Please design the left-handed propeller for a small ducted thruster. Half of the thrusters turn this way to cancel torque: three per vehicle, 180 a year.

The motor gives 0.1 N m at 4,500 rpm, 0.18 N m at peak, in both directions. We want 16 N ahead in open water.

Datum is the flat outlet end of the motor's rotor, positive toward the inlet.
- Rotor: 28 mm outside, reaching to +20.5 mm. Its end has two M3 threads 8 mm either side of the axis, 4.5 mm deep.
- The same end has four 4 mm drain holes at 9.5 mm radius, 60° to either side of the line through the threads. They must stay open.
- Duct: bore 59.6 mm, outlet at −7.5 mm, where a fixed guard may sit.
- Fixed hub ahead of the rotor: 31.5 mm in diameter.

It runs in silty fresh water and in the sea.

Between a 31.5 mm hub and 58 mm tips the water has 1,860 mm². For 16 N it must leave at √(16/(1000 × 0.00186)) = 2.9 m/s. A 50 mm pitch at 75 turns a second advances 3.75 m/s, which leaves 22% for slip.

Three left-hand helical blades, 13 mm deep along the axis, each sweep 94° of the circle. They taper from about 3 mm at the root to 2 mm at the tip, measured along the axis. The tips clear the duct by 0.8 mm and have rounded corners.

The hub continues the fixed hub's diameter and slips over the rotor with 0.15 mm of play all round. That leaves a wall of 1.6 mm. Its end stops 1 mm short of the guard. The two screws clamp a 2.5 mm web, their heads sunk in pockets, and four 4 mm holes carry on the rotor's drains.

Printing in nylon powder gives twisted blades and hub in one piece. For 180 a year a mould with twisted cores isn't worth making. PA12 doesn't corrode.

The model, in CadQuery:

```python
"""Left propeller. z runs toward the inlet; the outlet end of the rotor's bell, which is the brief's datum, lies at z = -26.5."""

import math
import cadquery as cq

SIDES = (1, -1)
CLEAR = {2: 2.4, 3: 3.4, 4: 4.5, 5: 5.5, 6: 6.6}
NOZZLE_Z = (-34, 8)
HUB_D = 31.5
BELL_D = 28
BELL_Z = (-26.5, -6)
BELL_FLOOR = -22
FLUSH_D, FLUSH_R, FLUSH_ANGLES = 4, 9.5, (60, 120, 240, 300)  # through the bell's floor and the propeller's hub
PROP_D, PROP_PITCH, BLADES, BLADE_Z, BLADE_T, BLADE_TIP_R, PROP_WEB, PROP_SCREW_R = 58, 50, 3, (-22, -9), 2.4, 7, 2.5, 8


def polar(r, angle):
    return r * math.cos(math.radians(angle)), r * math.sin(math.radians(angle))


PROP_HOLES = [(s * PROP_SCREW_R, 0) for s in SIDES]
FLUSH_HOLES = [polar(FLUSH_R, a) for a in FLUSH_ANGLES]
hand = -1

low, high = BLADE_Z
half = 180 * BLADE_T / PROP_PITCH
root, tip = BELL_D / 2 + 0.8, PROP_D / 2 + 1
section = [polar(r, a) for r, a in ((root, -half * 1.3), (tip, -half * 0.8), (tip, half * 0.8), (root, half * 1.3))]
span = hand * 360 * (high - low) / PROP_PITCH
plan = (
    cq.Workplane("XY", origin=(0, 0, low - 1))
    .lineTo(PROP_D / 2, 0)
    .threePointArc(polar(PROP_D / 2, span / 2), polar(PROP_D / 2, span))
    .close()
    .extrude(high - low + 2)
    .edges("|Z")
    .filter(lambda e: math.hypot(e.Center().x, e.Center().y) > 1)
    .fillet(BLADE_TIP_R)
)
blade = (
    cq.Workplane("XY", origin=(0, 0, low))
    .polyline(section)
    .close()
    .twistExtrude(high - low, span)
    .intersect(plan)
)

prop = (
    cq.Workplane("XY", origin=(0, 0, BELL_Z[1]))
    .circle(HUB_D / 2)
    .extrude(-(BELL_Z[1] - NOZZLE_Z[0] - 1))
    .faces("<Z")
    .edges()
    .fillet(4)
)
for k in range(BLADES):
    prop = prop.union(blade.rotate((0, 0, 0), (0, 0, 1), k * 360 / BLADES))

bell = cq.Workplane("XY", origin=(0, 0, BELL_Z[0])).circle(BELL_D / 2 + 0.15).extrude(30)
screws = cq.Workplane("XY", origin=(0, 0, BELL_Z[0])).pushPoints(PROP_HOLES).circle(CLEAR[3] / 2).extrude(-8)
heads = cq.Workplane("XY", origin=(0, 0, BELL_Z[0] - PROP_WEB)).pushPoints(PROP_HOLES).circle(3.2).extrude(-8)
flush = (
    cq.Workplane("XY", origin=(0, 0, BELL_FLOOR))
    .pushPoints(FLUSH_HOLES)
    .circle(FLUSH_D / 2)
    .extrude(NOZZLE_Z[0] - BELL_FLOOR)
)

result = prop.cut(bell).cut(screws).cut(heads).cut(flush)
```
